Design the body of a 110 g drawing robot that pupils build and paint; 1,000 a year, cheaply. Datum: its centre, y to the back.

- Three upright felt-tips are its legs, 75 mm out at 90°, 210° and 330°. Barrels are 8.3 mm polypropylene with 0.8 mm walls. They push in by hand and must hold 2.4 N.
- Outside each pen a claw's tang, 4.1 × 3 mm, ends 82.5 mm from the centre.
- Underneath, a flat-sided motor (20.1 wide, 25 long) points forwards, its front at y = −42. A 4.8 × 1.3 mm cable tie holds it at y = −29. From y = −45.1 forwards its weight sweeps 21 mm about a shaft 7.75 mm below the body's underside, shaking with 3.7 N.
- Rocker switch at (−37.5, −18.5): opening 8.5 × 13.7 mm, panel 2 to 3 mm.
- Cell holder, 58 × 17 mm, centred underneath, turned 20°. A 3 mm wood screw with a 2.1 mm core comes up through its middle.

Pupils must place motor and holder without measuring.

Everything mounts on or through one flat board, so this is a single laser-cut sheet with no tooling. MDF is cheap and takes paint; 3 mm is the thickest panel the switch accepts.

The outline is a triangle with hollow sides. The front edge passes 40 mm from the centre at its middle and curves forwards to either side, so the weight clears it by 4.3 mm at the closest.

Each pen hole is an 8.9 mm circle with one flat facing a 140° V, all three faces touching an 8.1 mm circle. The thin barrel is squeezed oval by 0.2 mm and grips by its own spring. The V centres it.

The claw notches are 4.25 mm wide, which leaves 0.15 mm for glue. A tight tang could split the 3.2 mm web between notch and pen hole.

Two 2.3 × 9 mm slots, with 21.5 mm between them, bring the tie down close beside the can. The wood screw gets a 2.2 mm pilot. Brackets scored 0.3 mm deep in the underside mark the motor's tail and both ends of the holder. There is also a spare 2.5 mm hole.

The part in build123d (millimetres):

```python
"""Plate."""

from build123d import *

SHEET = 3  # MDF
CORNERS = 210, 330, 90  # green, yellow and blue pen
PEN_R = 75  # plate centre to pen axis
SIDE_R = 40  # plate centre to the middle of a hollow side
CORNER_R = 89  # plate centre to the blunt end of a corner
CORNER_W = 16
CORNER_ROUND = 3
NOTCH_L, NOTCH_W = 6.5, 4.25  # takes a claw
SPARE_HOLE_AT = -36, 8
SPARE_HOLE_D = 2.5
TIE_Y = -29
SLOT_L = 9
SLOT_W = 2.3  # the strap's thickness and 1; the laser cuts no narrower slot in this sheet
SLOT_SPAN = 21.5  # the land between the two tie slots
SWITCH_AT = -37.5, -18.5
SCORE_W, SCORE_DEPTH = 0.15, 0.3  # brackets scored in the underside, which place motor and holder
SCORE_GAP, SCORE_LEG = 0.3, 5  # round the part, and along its sides
MOTOR_D = 20.1
MOTOR_OUT = 2  # beyond the plate's edge: the weight clears that by 4.3, and by 2.8 if pressed home to the boss
CAN_L = 20
END_CAP_L = 5
ROCKER_SWITCH_CUT_L = 13.5  # cut-out length
ROCKER_SWITCH_CUT_W = 8.5  # cut-out width
SWITCH_CUT_L = ROCKER_SWITCH_CUT_L + 0.2  # the data sheet's length for panels over 1.5
HOLDER_L = 58
HOLDER_W = 17
HOLDER_ANGLE = 20
BARREL_D = 8.3
PEN_HOLE = BARREL_D + 0.6
PEN_GRIP = 0.2
PEN_FLATS = 180, 20, -20  # where the three flats lie, from the way to the claw
FOOT_SCREW_PILOT = 2.2  # in the plate


def polar(radius, angle, across=0):
    """The point at a radius along an angle, and so far to the left of that line."""
    return Vector(radius, across).rotate(Axis.Z, angle)


BRACKETS = [(polar(SIDE_R + MOTOR_OUT - CAN_L - END_CAP_L, -90), -90, MOTOR_D),
            *[(polar(-HOLDER_L / 2, a), a, HOLDER_W) for a in (HOLDER_ANGLE, HOLDER_ANGLE + 180)]]


def bracket(middle, angle, width):
    """The four points of a scored bracket round the end of a part."""
    half = width / 2 + SCORE_GAP
    return [middle + polar(x, angle, y) for x, y in ((SCORE_LEG, half), (-SCORE_GAP, half), (-SCORE_GAP, -half), (SCORE_LEG, -half))]


turns = sorted(CORNERS)
with BuildSketch() as pen_hole:
    Circle(PEN_HOLE / 2)
    for a in PEN_FLATS:
        with PolarLocations((BARREL_D - PEN_GRIP) / 2, 1, a):
            Rectangle(PEN_HOLE, PEN_HOLE, align=(Align.MIN, Align.CENTER), mode=Mode.SUBTRACT)
with BuildPart() as plate:
    with BuildSketch() as outline:
        with BuildLine():
            for a in turns:
                Line(polar(CORNER_R, a, -CORNER_W / 2), polar(CORNER_R, a, CORNER_W / 2))
                ThreePointArc(polar(CORNER_R, a, CORNER_W / 2), polar(SIDE_R, a + 60), polar(CORNER_R, a + 120, -CORNER_W / 2))
        make_face()
        fillet(outline.vertices(), CORNER_ROUND)
        with PolarLocations(CORNER_R, 3, turns[0]):  # notches for the claws
            Rectangle(2 * NOTCH_L, NOTCH_W, mode=Mode.SUBTRACT)
        with PolarLocations(PEN_R, 3, turns[0]):
            add(pen_hole.sketch, mode=Mode.SUBTRACT)
        Circle(FOOT_SCREW_PILOT / 2, mode=Mode.SUBTRACT)
        with Locations(SPARE_HOLE_AT):
            Circle(SPARE_HOLE_D / 2, mode=Mode.SUBTRACT)
        with Locations(SWITCH_AT):
            Rectangle(ROCKER_SWITCH_CUT_W, SWITCH_CUT_L, mode=Mode.SUBTRACT)
        with Locations((0, TIE_Y)), GridLocations(SLOT_SPAN + SLOT_W, 0, 2, 1):
            Rectangle(SLOT_W, SLOT_L, mode=Mode.SUBTRACT)
    extrude(amount=SHEET)
    with BuildSketch():
        for mark in BRACKETS:
            with BuildLine():
                Polyline(bracket(*mark))
                offset(amount=SCORE_W / 2)
            make_face()
    extrude(amount=SCORE_DEPTH, mode=Mode.SUBTRACT)

result = plate.part
```
